An emergency stop button on a driverless laboratory vehicle must be easy to hit, yet not be knocked off by passing furniture. It therefore sits in a recess in the cabinet's corner. Design that recess.

- The cabinet is 2 mm sheet with a round hole of 85.6 mm, in a flat face 130 mm wide. Datum: the sheet's outer face.
- The button fits a 22.3 mm hole with a key notch 3.2 mm wide, 24.1 mm across hole and notch. A nut clamps it from behind.
- Its mushroom head is 40 mm across, and its top stands 39 mm above the surface that it is mounted on.
- Leave 20 mm of finger room all round the head. Its top should stand 5 to 8 mm proud of the recess's rim.
- It is slapped by hand, and wiped with disinfectant.
- 240 a year.

A deep cup with a keyed hole would need a mould or a drawing tool, and 240 a year don't pay for one. It is sintered in PA12 powder and painted yellow, so that the red button stands out.

The bore follows from the hand: 40 mm of head and twice 20 mm of room give 80 mm. Walls of 2.5 mm make the outside 85 mm, which slips into the sheet's hole. The floor lies 31 mm behind the sheet's face, so the head stands 8 mm over the sheet and 6 mm over the 2 mm rim.

That rim is 100 mm across. It lies on the outside of the sheet with a land about 7 mm wide, which takes the glue and passes a slap straight into the cabinet. The floor is 3 mm thick and has the notched hole, so the button can't turn when its head is twisted free.

The model, in build123d:

```python
"""Stop well."""

from functools import cache
from build123d import *

STOP_WELL_D = 85
STOP_WELL_DEPTH = 31
STOP_RIM_D = 100
BUTTON_HOLE, BUTTON_NOTCH = 22.3, (3.2, 24.1)  # IEC 60947-5-1, with its key notch
DOWN = (Align.CENTER, Align.CENTER, Align.MAX)


def holes(places, d, depth):
    with Locations(*places):
        Cylinder(d / 2, depth, align=DOWN, mode=Mode.SUBTRACT)


def button_holes(places, depth):
    holes(places, BUTTON_HOLE, depth)
    with Locations(*places), Locations((0, BUTTON_NOTCH[1] - BUTTON_HOLE / 2, 0)):
        Box(BUTTON_NOTCH[0], BUTTON_HOLE / 2, depth, align=(Align.CENTER, Align.MAX, Align.MAX), mode=Mode.SUBTRACT)


def turned(profile, mode=Mode.ADD, at=Location()):
    """Revolves an outline of (diameter, z) about the z axis of a place."""
    outline = Face(Wire.make_polygon([(d / 2, 0, z) for d, z in profile]))
    add(at * Solid.revolve(outline, 360, Axis.Z), mode=mode)


@cache
def make_stop_well():
    """Sinks the stop button into the chamfer. Fingers have 20 all round its head, whose crown stands further over the rim than its stroke."""
    inner, floor = STOP_WELL_D - 5, -STOP_WELL_DEPTH
    with BuildPart() as well:
        turned([(inner + 2, 2), (STOP_RIM_D - 2, 2), (STOP_RIM_D, 1), (STOP_RIM_D, 0), (STOP_WELL_D, 0), (STOP_WELL_D, floor - 2), (STOP_WELL_D - 2, floor - 3), (0, floor - 3), (0, floor), (inner, floor), (inner, 1)])
        button_holes([Pos(0, 0, floor)], 3)
    return well.part


result = make_stop_well()
```
